- Moving part of a vacuum release valve. At rest it shuts an air vent; pushed in 3 mm, it opens the vent and shuts off the pump.
- Datum: outer seat face of the valve housing, z 0, outward positive.
- Guide: 4 mm bore, z 4.5 to -13.4. It widens to a 60° cone with a 5.3 mm mouth at z -14.5.
- Chamber to z -19; there a second such cone leads inward to a 4.2 mm bore.
- Seals: two O-rings 3x1, squeezed about 22% by stops, not by force.
- Spring: 3.6 outside, 2.8 inside, standing on z -38. It gives 3.3 N at 20 mm length.
- Button: 3 mm hole, 4.4 deep, its mouth at z 8.5 at rest.
- Vent air has no way in except along this part.
- 100 a year.

Each O-ring only meets its cone at the end of the stroke, so neither slides and the spring can stay light. The stem is turned from 303, which doesn't rust in the vent air.

The cones' faces are 4.5 mm apart. A collar 1.5 mm thick leaves the 3 mm stroke and lands on a flat face at each end, which limits the squeeze. The O-ring grooves lie directly against it, 1.3 mm wide with 3.1 mm roots.

The shank is 3.95 mm, with 0.05 mm play in the guide. Air passes along a milled groove, 1.587 mm wide and 1.2 mm deep. It runs out at the button end and stops 0.3 mm before the outer O-ring's groove, so that the ring can still close it off.

The inner shoulder is at z -18, which sets the spring to 20 mm. A 2.6 mm pip centres the coil. The outer end is knurled to 3.1 mm over 4 mm and presses into the button.

The part in build123d (millimetres):

```python
"""Valve stem."""

from build123d import *

EDGE = 0.3
LEAD_IN = 0.5
GROOVE_W, PLAY = 1.3, 0.05  # for O-rings of 1 mm cord
BUTTON_Z = 8.5
BOSS_BORE = 3
TRAVEL = 3
CHAMBER_H = 19
SEAT_D = 5.3  # mouth of both cones; the collar stops the squeeze at 22%
BUSH_BORE = 4
BUSH_HEAD = 4.5
STEM_D, STEM_ROOT, COLLAR_D, COLLAR_T, LAND, PIP_D, PIP_L = BUSH_BORE - PLAY, 3.1, 6.8, 1.5, 0.7, 2.6, 2
VENT_W, VENT_FLOOR = 1.587, 0.8  # the vent is a groove along the stem
KNURL_D = BOSS_BORE + 0.1
KNURL_L = 4
COLLAR = CHAMBER_H - TRAVEL
BUSH_L = COLLAR - COLLAR_T
NOSE = COLLAR + GROOVE_W + LAND
STEM_SEALS = [GROOVE_W / 2 - BUSH_L, -GROOVE_W / 2 - COLLAR]
CUT = Mode.SUBTRACT


def turned(*outline):
    """The outline of (diameter, z) corners, revolved about z."""
    with BuildPart() as solid:
        with BuildSketch(Plane.XZ):
            Polygon(*[(d / 2, z) for d, z in outline], align=None)
        revolve(axis=Axis.Z)
    return solid.part


def ring(d, bore, z0, z1):
    return turned((bore, z0), (d, z0), (d, z1), (bore, z1))


STEM_TIP = BUTTON_Z + KNURL_L
STEM_OUTER = [(KNURL_D - 2 * EDGE, STEM_TIP), (KNURL_D, STEM_TIP - LEAD_IN), (KNURL_D, BUTTON_Z), (STEM_D, BUTTON_Z), (STEM_D, -BUSH_L), (COLLAR_D, -BUSH_L)]
STEM_INNER = [(PIP_D - 2 * EDGE, -NOSE - PIP_L), (PIP_D, LEAD_IN - NOSE - PIP_L), (PIP_D, -NOSE), (STEM_D, -NOSE), (STEM_D, -COLLAR), (COLLAR_D, -COLLAR)]
VENT_END = GROOVE_W + EDGE + VENT_W / 2 - BUSH_L

with BuildPart() as stem:
    add(turned((0, -NOSE - PIP_L), *STEM_INNER, *STEM_OUTER[::-1], (0, STEM_TIP)))
    for z in STEM_SEALS:
        add(ring(SEAT_D, STEM_ROOT, z - GROOVE_W / 2, z + GROOVE_W / 2), mode=CUT)
    with BuildSketch(Plane.YZ.offset(VENT_FLOOR)):
        SlotCenterPoint((0, BUSH_HEAD), (0, VENT_END), VENT_W)
    extrude(amount=STEM_D, mode=CUT)

result = stem.part
```
